We need the frame that finishes the sloping front of an instrument and carries a USB board. Work in the slope's own axes: u across from the middle, v up the slope, w outward.

Below you are the housing's edges, on a cylinder of radius 746.7 with its crest at w = 4.7, reaching 86 mm each side. In the middle they run from v -5 to 113, at the sides from about 0 to 102. Along the top they are about 4.5 mm wide, and the housing is open below them. M3 screws come in sideways at u ±77.5, at (v, w) = (7, -8.5) and (96.5, -19), and need threads in your piece.

A separate black screen surround drops into your front. It is 118 mm wide and runs from v 7 to the top at v 109; its back is a cylinder of radius 748.5, crest w = 6.5. Behind it, four 6 mm posts at u ±49, v 54 ±30 must pass through you. So must its funnel round the screen, centred on v 54 and up to 89 x 71 mm where it passes. The USB board seats at w = -4.5, with 2.9 mm tapping screws at u 66, v 55 and 85.

Plugging in a USB lead and pressing the touch screen are the only regular loads. 3,000 a year, with mains equipment in the same housing.

The front is a 3 mm skin on a 750 mm radius, so its back follows the housing's edges with 0.3 mm to spare. It is about 173 mm wide and 116 mm high. It covers those edges at the sides and, to within 0.2 mm, at the bottom. Along the top, its face ends about flush with the housing's, 4 to 6 mm short of the edges' outer side. Between about u 36 and 56 on each side that is more than the edge's own width, and would leave a slit of up to 1 mm into the housing. So the rear 1.4 mm of the skin runs on 2 mm further up, as a lip that laps the housing's edge by at least 1 mm there. It ends at u ±80, before the housing's face falls away at the corners. The rest of the edge stays in sight as a bevel.

The surround gets a rebate 1.5 mm deep, 0.3 to 0.4 mm wider than it on each side and open at the top edge. Inside that, a window of 109 x 78 mm lets the display posts through with over 2 mm to spare at the sides and the funnel with over 3 mm above and below, and leaves a ledge for bonding.

Four lugs reach back from the skin to the side screws. Each is about 4 mm thick and 8.5 mm wide and takes a brass M3 insert, because a sideways screw would have little plastic to bite in. The USB board needs no inserts: two 6 mm bosses have 2.4 mm pilot holes, 8.5 mm deep.

All of this points along w, so PC-ABS V0 can be injection moulded with a plain pull outward; only the lugs' cross holes need side pins. The rebate's walls open by 1° toward the front; if they closed in by 1°, as the surround's own edge does, they would make an undercut of 0.03 mm.

The part in build123d (millimetres):

```python
"""Bezel."""

from math import radians, sqrt, tan
from build123d import *

X, Y, Z = Vector(1, 0, 0), Vector(0, 1, 0), Vector(0, 0, 1)
SIDES = (-1, 1)
WALL = 3
DRAFT = 1
RIM_X = 86
BEZEL_CROWN, BEZEL_R, SURROUND_X, SCREEN_V, USB_V = 8, 750, 59, 54, 70
LUG_X, LUG_T, LUG_W, PILOT, INSERT_D = 77.5, 4, 8.5, 2.4, 4
BEZEL_LUGS = [(7, -8.5), (96.5, -19)]
USB_SCREWS = [(66, USB_V + s * 15) for s in SIDES]
DISPLAY_W = -4.5
LIP_X, LIP_H = 80, 2


def cut(*solids):
    add(list(solids), mode=Mode.SUBTRACT)


def keep(solid):
    add(solid, mode=Mode.INTERSECT)


def rod(at, way, d, length, draft=0):
    """A pin, boss or hole that narrows along its way by the draft."""
    plane = Plane(at, z_dir=way)
    if draft:
        return Solid.make_cone(d / 2, d / 2 - length * tan(radians(draft)), length, plane)
    return Solid.make_cylinder(d / 2, length, plane)


def pad(plane, w, h, r, length, draft=0):
    """A rounded rectangle that narrows from its plane by the draft."""
    less = length * tan(radians(draft))
    with BuildPart() as p:
        for height, inset in ((0, 0), (length, less)):
            with BuildSketch(plane.offset(height)):
                RectangleRounded(w - 2 * inset, h - 2 * inset, max(r - inset, 0.5))
        loft(ruled=True)
    return p.part


def lug(at, toward, length, width=LUG_W):
    """A drafted lug with a hole for an insert; it runs from just past its side screw toward the skin."""
    way = -X if at[0] > 0 else X
    with BuildPart() as p:
        add(pad(Plane(Vector(at) + way * (LUG_T / 2 + 0.05) - toward * width / 2, x_dir=X, z_dir=toward), LUG_T - 0.1, width, 0.6, length, -0.55))
        cut(rod(at, way, INSERT_D, LUG_T + 1))
    return p.part


def pilot(at, way, depth, d=PILOT):
    return rod(at, way, d, depth, 0.55)


def over_bezel(depth):
    """All above the bezel's crowned face, in the frame of the sloping panel."""
    with BuildPart() as p:
        with BuildSketch(Plane.XZ.offset(60)):
            with BuildLine():
                arc = ThreePointArc([(x, BEZEL_CROWN - BEZEL_R + sqrt((BEZEL_R - depth) ** 2 - x * x)) for x in (-125, 0, 125)])
                Polyline(arc @ 1, (125, 150), (-125, 150), arc @ 0)
            make_face()
        extrude(amount=240, dir=Y)
    return p.part


def bezel_outline(half=RIM_X + 0.5, low=-1, sag=4, length=30, draft=DRAFT):
    """The bezel or its surround, seen square to the panel; the top edge is arched."""
    with BuildPart() as p:
        for w, less in ((-5, 0), (length - 5, length * tan(radians(draft)))):
            x, top = half - less, 109 - less
            with BuildSketch(Plane.XY.offset(w)) as s:
                with BuildLine():
                    arch = ThreePointArc((x, top - x * x / 750), (0, top), (-x, top - x * x / 750))
                    sill = ThreePointArc((-x, low + less), (0, low + less - sag), (x, low + less))
                    Line(arch @ 1, sill @ 0)
                    Line(sill @ 1, arch @ 0)
                make_face()
                fillet(s.vertices(), 2 - less)
        loft(ruled=True)
    return p.part


def bezel_window():
    return pad(Plane((0, SCREEN_V, 0)), 109, 78, 3, 10, -DRAFT)


with BuildPart() as under:
    add([lug((s * LUG_X, v, w), Z, 10 - w) for s in SIDES for v, w in BEZEL_LUGS])
    add([rod((u, v, DISPLAY_W), Z, 6, 12, -DRAFT) for u, v in USB_SCREWS])
    cut(over_bezel(WALL / 2))
with BuildPart() as lip:  # it laps the housing's top edge, just below the level of the rebate's floor
    add(Pos(0, LIP_H) * bezel_outline(LIP_X))
    cut(over_bezel(WALL / 2 + 0.1))
with BuildPart() as p:
    add(bezel_outline())
    add(lip.part)
    keep(over_bezel(WALL))
    cut(over_bezel(0))
    add(under.part)
    cut((Pos(0, 0.5) * bezel_outline(SURROUND_X, 8.5, 2, draft=-DRAFT)) & over_bezel(WALL / 2))  # opens outward from w = -5, which leaves the surround its gap
    cut(bezel_window())
    cut(*[pilot((u, v, DISPLAY_W), Z, 8.5) for u, v in USB_SCREWS])

result = p.part
```
